A small fan cools the hot end of a printer, within reach of the operator who cleans the nozzle.

- Fan: 30 × 30 × 10 mm, rotor 26 mm across, the air opening 28 mm across with a 16 mm hub in the middle. The hub turns with the blades and is level with the frame's outer face; the blades lie 1.6 mm below it.
- Four screws of 2.9 mm at ±12 mm from the centre pass through this part and the fan into the duct behind.
- Fingers must stay off the blades; air must still get in.
- It must not bend onto the rotor when touched.
- It moves with the head, so it should add next to no weight.
- Four a year.

The guard is a flat 30 mm square of 1 mm stainless steel 304, laser-cut in one go with its slots and holes. At four a year no tool is needed, and the sheet stays stiff when touched: 10 N on the middle bar alone bends it by less than 0.2 mm. But flat on the fan it would have no gap to the turning hub, which would rub on it however stiff the sheet. So a washer of 3.2 × 6 × 0.5 mm goes between guard and fan at each screw. Held only at its corners, the guard bends by at most 0.16 mm under those 10 N (0.13 mm in the bar, 0.03 mm in the edges that carry it), which leaves over 0.3 mm to the hub. The four washers add 0.3 g, and the fan's 19 mm screws still reach 7.5 mm into the duct.

Four slots, each 4.2 mm wide, are too narrow for a fingertip. The bars between them are 1.4 mm. Together the slots open about 330 mm², but only some 180 mm² of that lies over the fan's open ring of 415 mm²; the rest faces the hub. Whether enough air gets in is to be tested.

The two inner slots are 24 mm long. The outer two are only 16 mm, because at 24 mm they would leave only 0.25 mm of metal beside the screw holes. The 3.2 mm holes let the fan's own screws hold the guard, so it needs no fixing of its own.

The model, in CadQuery:

```python
"""Fan guard."""

import cadquery as cq


def both(half):
    return (-half, half)


FAN_W = 30
FAN_BOLTS = both(12)
GUARD_T, GUARD_SLOT, GUARD_SLOTS = 1, 4.2, [(y, 24) for y in both(2.8)] + [(y, 16) for y in both(8.4)]  # (place, length)

result = (
    cq.Workplane("XY")
    .rect(FAN_W, FAN_W)
    .extrude(GUARD_T)
    .edges("|Z")
    .fillet(2.5)
)

for y, length in GUARD_SLOTS:
    slot = (
        cq.Workplane("XY")
        .center(0, y)
        .rect(length, GUARD_SLOT)
        .extrude(GUARD_T)
        .edges("|Z")
        .fillet(1.5)
    )
    result = result.cut(slot)

# a 0.5 washer under each keeps the guard off the hub
result = (
    result.copyWorkplane(cq.Workplane("XY", origin=(0, 0, GUARD_T)))
    .pushPoints([(x, y) for x in FAN_BOLTS for y in FAN_BOLTS])
    .hole(3.2, GUARD_T)
)
```
